- Upper shell of the second link in a toy dinosaur's swaying tail.
- Datum: the link's front joint. "Back" runs along the seam with the lower shell, which rises 8.7° to the rear. Joint axes lean 30° forward from upright.
- Link ahead: a 4.25 hole on the joint axis, and a thrust face 1 below the joint. Swing is 10° each way, stopped rim to rim.
- Lower shell: a 4.85 socket 11.5 back, its floor 2.6 below the seam, with a 2.6 hole in it for a 2.3 x 8 tapping screw from below. Its own pin on the front joint turns in the link ahead, under the thrust face.
- Tail tip: a 2.5 eye on a second joint 19.7 back, reaching 3 above it; swing 13° each way. The lower shell has a 2.3 hole below the eye.
- A 67 N pull on the tail is shared with the lower shell.
- Indoors, moved by hand; 100,000 a year.

Both joints turn on pins moulded into this shell, which saves two loose pins and their fitting. It is ABS with a 1.5 wall, and the mould parts along the fin.

The front pin is about 4 across at its root and tapers. It passes through the hole in the link ahead and ends 1 below the joint, where it stands on the thrust face and carries the link's weight. The rear pin is 2.2, passes the tip's eye and ends 2.4 below the joint in the lower shell's hole, so it is held at both ends.

A spigot 11.5 back reaches 2.6 below the seam and takes the closing screw. A 1 mm rib ties its boss to both flanks. The fin is 3.6 thick at its foot, with panels sunk 0.4. Strength at 67 N is to be tested.

CAD program (FreeCAD, mm):

```python
"""Tail end armour. X runs to the rear and Z up from the floor under the toy; the link's front joint is at (206.5, 0, 90.8)."""

import math
import FreeCAD as App
import Part
from FreeCAD import Vector


def tan(degrees):
    return math.tan(math.radians(degrees))


def box(x0, y0, x1, y1, radius=0.0):
    return [(x0, y0, radius), (x1, y0, radius), (x1, y1, radius), (x0, y1, radius)]


def sloped(x, z, degrees):
    """A plane through (x, 0, z) that rises toward the tail."""
    return App.Placement(Vector(x, 0, z), App.Rotation(Vector(0, 1, 0), -degrees))


RELIEF = 0.5  # depth of engraved lines
TAIL_LEAN = 30  # of the joint axes from upright
TAIL_JOINTS = [(206.5, 90.8), (226, 93.8)]
TAIL_SLOPE = 8.7
TAIL_WALL = 1.5
TAIL_RIBS = [(-9, 12.3, 15.8), (0, 11.6, 15), (12, 9.3, 13), (24, 7.2, 10.6), (35, 5.4, 7.8)]  # place, half width, height
TAIL_FULLNESS = 2.4
TAIL_END = (5, 4, 2)  # depth, corner radius and fullness of the rounded end
TAIL_MOUTH = [(190, 106, 0), (196, 96, 6), (204, 90.5, 5), (210.5, 77, 0), (245, 77, 0), (245, 120, 0), (190, 120, 0)]
TAIL_FIN = [(196.5, 100.5, 0), (211, 110, 25), (227.5, 111.8, 0.7), (225.3, 106.5, 3), (226.5, 100, 0)]
FIN_PANEL = [(201.5, 101.5, 0), (211.2, 107.7, 0.5), (214.5, 106.2, 0.5), (220.6, 107.9, 0.5), (222.5, 101.5, 0)]
TAIL_PIN_D = 4
TAIL_SCREW = 11.5
TAIL_JOIN = 1.6
TAIL_PIN_END = -1  # from the front joint to the tip of its pin
TIP_CUT = [(226.5, 90, 0), (235.5, 105, 0), (250, 105, 0), (250, 90, 0)]
PILOT_D, BOSS_D = 1.84, 4.7
SPIGOT, PILOT_MOST = 1, 19
LEAD = 0.3  # chamfer that leads a peg into its seat
SIDE = App.Placement(Vector(0, 0, 0), App.Rotation(Vector(1, 0, 0), 90))  # side outlines (x, z) lie here, and rise toward the left flank
ALL = 300  # longer than any piece


def running(steps):
    """The running total of these steps, from 0."""
    totals = [0.0]
    for step in steps:
        totals.append(totals[-1] + step)
    return totals


def span_at(run, s):
    """The index of the last entry of run that is not past s."""
    return sum(r <= s for r in run) - 1


def closed(faces):
    """The solid that these faces enclose."""
    skin = Part.makeCompound(faces)
    skin.sewShape()
    solid = Part.Solid(skin.Shells[0])
    if solid.Volume < 0:
        solid.reverse()
    return solid


def spline(points, start, end):
    """The cubic spline through points at the parameters 0, 1, 2 and so on, with these derivatives at its ends."""
    n = len(points) - 1
    poles = [points[0], points[0] + start * (1 / 3), *points[1:-1], points[-1] - end * (1 / 3), points[-1]]
    for _ in range(40):
        for k in range(1, n):
            before = 1 / 4 if k == 1 else 1 / 6
            after = 1 / 4 if k == n - 1 else 1 / 6
            poles[k + 1] = (points[k] - poles[k] * before - poles[k + 2] * after) * (1 / (1 - before - after))
    curve = Part.BSplineCurve()
    curve.buildFromPolesMultsKnots(poles, [4] + [1] * (n - 1) + [4], [float(k) for k in range(n + 1)], False, 3)
    return curve.toShape()


def arch(a, b, rise, fullness, slope, spans):
    """A rib from a to b that stands out by rise at its middle. Fullness: 2 an ellipse, 6 nearly square."""
    top, fine = (a + b) * 0.5, []
    lean = min(slope * rise.Length / (a - top).Length, 0.6)
    for foot, turns in ((a, range(60)), (b, range(60, -1, -1))):
        for k in turns:
            out = 0.0 if k == 60 else math.cos(k * math.pi / 120) ** (2 / fullness)
            up = 0.0 if k == 0 else math.sin(k * math.pi / 120) ** (2 / fullness)
            fine.append(top + (foot - top) * (out * (1 - lean * up)) + rise * up)
    run = running((q - p).Length for p, q in zip(fine, fine[1:]))
    points = [a]
    for k in range(1, spans):
        s = run[-1] * k / spans
        i = span_at(run, s)
        points.append(fine[i] + (fine[i + 1] - fine[i]) * ((s - run[i]) / (run[i + 1] - run[i])))
    points.append(b)
    start = ((top - a) * lean + rise).normalize() * (run[-1] / spans)
    end = ((top - b) * lean + rise).normalize() * (-run[-1] / spans)
    return spline(points, start, end)


def set_back(rise, fullness):
    """How far a rounded, drafted end has fallen back at that share of its height."""
    return 0.15 * rise + 0.85 * (1 - (1 - rise**fullness) ** (1 / fullness))


def risen(back, fullness):
    low, high = 0.0, 1.0
    for _ in range(30):
        middle = (low + high) / 2
        low, high = (middle, high) if set_back(middle, fullness) < back else (low, middle)
    return high


def hull(ribs, end, inset, at, up, draft=2.0, spans=14, count=24, sink=0.0):
    """Half a sculpted body, standing on the plane at, lofted through ribs (x, half width, height) that rise along up, a direction in that plane's frame.
    end: (depth, corner radius, fullness) rounds the far end off. inset gives the skin that far inside."""
    steps = [math.dist(a[:2], b[:2]) for a, b in zip(ribs, ribs[1:])]
    knots = running(steps)
    rates = [[(v - u) / h for u, v in zip(a, b)] for a, b, h in zip(ribs, ribs[1:], steps)]
    slopes = [rates[0], *([2 * p * q / (p + q) if p * q > 0 else 0 for p, q in zip(a, b)] for a, b in zip(rates, rates[1:])), rates[-1]]
    rise, reach = up.z, 0.4 * min(steps)
    depth, radius, end_fullness = end

    def between(s):
        k = min(max(span_at(knots, s), 0), len(steps) - 1)
        t, h = (s - knots[k]) / steps[k], steps[k]
        if not 0 <= t <= 1:
            return [a + (b - a) * t for a, b in zip(ribs[k], ribs[k + 1])]
        return [(1 + 2 * t) * (1 - t) ** 2 * a + t * (1 - t) ** 2 * h * p + t * t * (3 - 2 * t) * b + t * t * (t - 1) * h * q
                for a, b, p, q in zip(ribs[k], ribs[k + 1], slopes[k], slopes[k + 1])]

    def station(share, inset):
        """The rib at that share of the length. The rounded end takes the same share of every skin, so that the skins nest."""
        s = share * knots[-1]
        back = min((knots[-1] - s) / depth, 1)
        s -= inset / rise * (1 - back) + sink * (1 - share) ** 8
        near = [between(s + k * reach) for k in (-2, -1, 0, 1, 2)]
        x, width, height = [(a + 2 * b + c) / 4 for a, b, c in zip(*near[1:4])]
        dx, dw, dh = [b - a for a, b in zip(near[0], near[4])]
        slant = min(math.hypot(dx, dw) / abs(dx), 2.2)
        height = (height - inset / rise * math.hypot(1, dh / (4 * reach))) * risen(back, end_fullness)
        corner = max(radius - inset, 0.5) * (1 - math.sqrt(1 - (1 - back) ** 2))
        return x, width - inset * slant / rise - corner, height, slant

    high = depth * set_back(0.08, end_fullness) / knots[-1]
    shares = [(1 - high) * (1 - math.cos(math.pi * k / 160)) / 2 for k in range(161)]
    fine = [station(share, 0) for share in shares]
    run = running(math.dist(p[:3], q[:3]) for p, q in zip(fine, fine[1:]))
    arches = []
    for k in range(count):
        s = run[-1] * k / (count - 1)
        i = min(span_at(run, s), 159)
        x, width, height, slant = station(shares[i] + (shares[i + 1] - shares[i]) * (s - run[i]) / (run[i + 1] - run[i]), inset)
        arches.append(arch(Vector(x, -width, 0), Vector(x, width, 0), up * height, TAIL_FULLNESS, tan(draft) * slant, spans))
    skin = Part.makeLoft([Part.Wire([a]) for a in arches], False, False, False, 8).Faces[0]
    rims = sorted(skin.Edges, key=lambda e: abs(e.CenterOfMass.z))
    chords = [Part.makeLine(e.Vertexes[0].Point, e.Vertexes[-1].Point) for e in rims[2:]]
    base = Part.Face(Part.Wire([rims[0], chords[0], rims[1], chords[1]]))
    ends = [Part.Face(Part.Wire([e, c])) for e, c in zip(rims[2:], chords)]
    return closed([skin, base, *ends]).transformed(at.toMatrix())


def outline(corners, inset=0.0, z=0.0):
    """A closed outline through corners (x, y, radius), moved inward by inset."""
    points = [Vector(x, y, z) for x, y, _ in corners]
    sense = math.copysign(1, sum(p.cross(q).z for p, q in zip(points, points[1:] + points[:1])))
    ways = [(q - p).normalize() for p, q in zip(points, points[1:] + points[:1])]
    inward = [Vector(-w.y, w.x, 0) * sense for w in ways]
    points = [p + (inward[k - 1] + inward[k]) * (inset / (1 + inward[k - 1].dot(inward[k]))) for k, p in enumerate(points)]
    bends = []
    for k, (p, corner) in enumerate(zip(points, corners)):
        if not corner[2]:
            bends.append((p, None, p))
            continue
        turn = math.atan2(ways[k - 1].cross(ways[k]).z, ways[k - 1].dot(ways[k]))
        radius = max(corner[2] - inset * math.copysign(1, turn * sense), 0.2)
        leg = radius * math.tan(abs(turn) / 2)
        middle = p + (ways[k] - ways[k - 1]).normalize() * (radius / math.cos(turn / 2) - radius)
        bends.append((p - ways[k - 1] * leg, middle, p + ways[k] * leg))
    edges = []
    for bend, following in zip(bends, bends[1:] + bends[:1]):
        if bend[1] is not None:
            edges.append(Part.Arc(*bend).toShape())
        edges.append(Part.makeLine(bend[2], following[0]))
    return Part.Wire(edges)


def pad(corners, base, top, edge=(0, 0), draft=1.5, at=SIDE):
    """An outline raised from base to top with draft. edge: (height, width) of the rounding at its top."""
    high, wide = edge

    def level(h, more=0.0):
        return outline(corners, h * tan(draft) + more, base + h)

    straight = top - base - high
    wires = [level(0), level(straight)]
    faces = list(Part.makeLoft(wires, False, True).Faces)
    if high:
        turns = [math.radians(t) for t in (0, 21, 42, 63, 84)]
        crown = [level(straight + high * math.sin(t) / math.sin(turns[-1]), wide * (1 - math.cos(t))) for t in turns]
        faces += Part.makeLoft(crown, False, False, False, 8).Faces
        wires[1] = crown[-1]
    return closed([*faces, *(Part.Face(w) for w in wires)]).transformed(at.toMatrix())


def prism(corners, base=-ALL / 4, top=ALL / 4, at=SIDE):
    """An outline carried straight from base to top."""
    return Part.Face(outline(corners, 0, base)).extrude(Vector(0, 0, top - base)).transformed(at.toMatrix())


def post(d, base, top, draft, at):
    """A round boss or hole: d across at base, and drawn in by its draft toward top."""
    length = top - base
    return Part.makeCone(d / 2, d / 2 - length * tan(draft), length, Vector(0, 0, base)).transformed(at.toMatrix())


def peg(d, base, top, at, draft=0.5):
    """A post that points down, whose tip is chamfered."""
    shank, down = top + LEAD, Vector(0, 0, -1)
    r = d / 2 - (base - shank) * tan(draft)
    body = Part.makeCone(d / 2, r, base - shank, Vector(0, 0, base), down)
    tip = Part.makeCone(r, r - LEAD, LEAD, Vector(0, 0, shank), down)
    return body.fuse(tip).transformed(at.toMatrix())


def stroke(a, b, width):
    """The outline of a straight groove or rib with rounded ends."""
    a, b = Vector(*a), Vector(*b)
    way = (b - a).normalize()
    across = Vector(-way.y, way.x, 0) * (width / 2)
    return [(p.x, p.y, width * 0.4) for p in (a + across, a - across, b - across, b + across)]


def other_side(shape):
    return shape.mirror(Vector(0, 0, 0), Vector(0, 1, 0))


def depth_at(solid, at):
    """How far a skin stands off its plane at the plane's origin."""
    hits = solid.common(Part.makeLine(at.multVec(Vector(0, 0, 1)), at.multVec(Vector(0, 0, 40))))
    return max(at.inverse().multVec(v.Point).z for v in hits.Vertexes)


axis = sloped(*TAIL_JOINTS[0], TAIL_LEAN)  # square to the axis of the front joint
eye = sloped(*TAIL_JOINTS[1], TAIL_LEAN)
seam = sloped(*TAIL_JOINTS[0], TAIL_SLOPE)
screw = App.Placement(seam.multVec(Vector(TAIL_SCREW, 0, 0)), axis.Rotation)


def tail_skin(inset):
    up = App.Rotation(Vector(0, 1, 0), TAIL_SLOPE - TAIL_LEAN).multVec(Vector(0, 0, 1))
    return hull(TAIL_RIBS, TAIL_END, inset, seam, up, sink=inset / 2)


inner, floor = tail_skin(TAIL_WALL), tail_skin(RELIEF)

# the pin ends inside the roof
over = Part.makeBox(60, 60, 40, Vector(-30, -30, 5)).transformed(seam.toMatrix()).cut(floor)
pin = peg(TAIL_PIN_D + 0.25, 25, TAIL_PIN_END, axis).cut(over)

room = inner.cut(post(BOSS_D + 0.6, TAIL_JOIN, 30, -0.5, screw))
room = room.cut(pad(box(-0.5, -20, 0.5, 20), TAIL_JOIN + 0.4, 25, draft=-0.5, at=screw))  # a rib ties the boss to both flanks
room = room.cut(post(4.4, 3.3, 15, -0.5, eye))

groove = prism(stroke((204, 95.5), (226, 95.8), 0.8), 2, 20).cut(floor)
shell = tail_skin(0).cut([groove, other_side(groove)])
fin = pad(TAIL_FIN, 0, 1.8, (1, 0.6), draft=4).cut(prism(FIN_PANEL, 1.4, 3))
shell = shell.multiFuse([fin, other_side(fin)])
shell = shell.cut(room)
shell = shell.common(prism(TAIL_MOUTH))
shell = shell.fuse(pin)
shell = shell.fuse(peg(BOSS_D, TAIL_JOIN, -TAIL_JOIN - SPIGOT, screw))
pilot_depth = min(depth_at(inner, screw) + TAIL_JOIN + SPIGOT - 1, PILOT_MOST)
shell = shell.cut(post(PILOT_D, -TAIL_JOIN - SPIGOT, -TAIL_JOIN - SPIGOT + pilot_depth, 0.5, screw))
shell = shell.cut(prism(TIP_CUT))
shell = shell.fuse(peg(2.2, 3.4, -2.4, eye))

result = shell.removeSplitter()
Part.show(result)
```
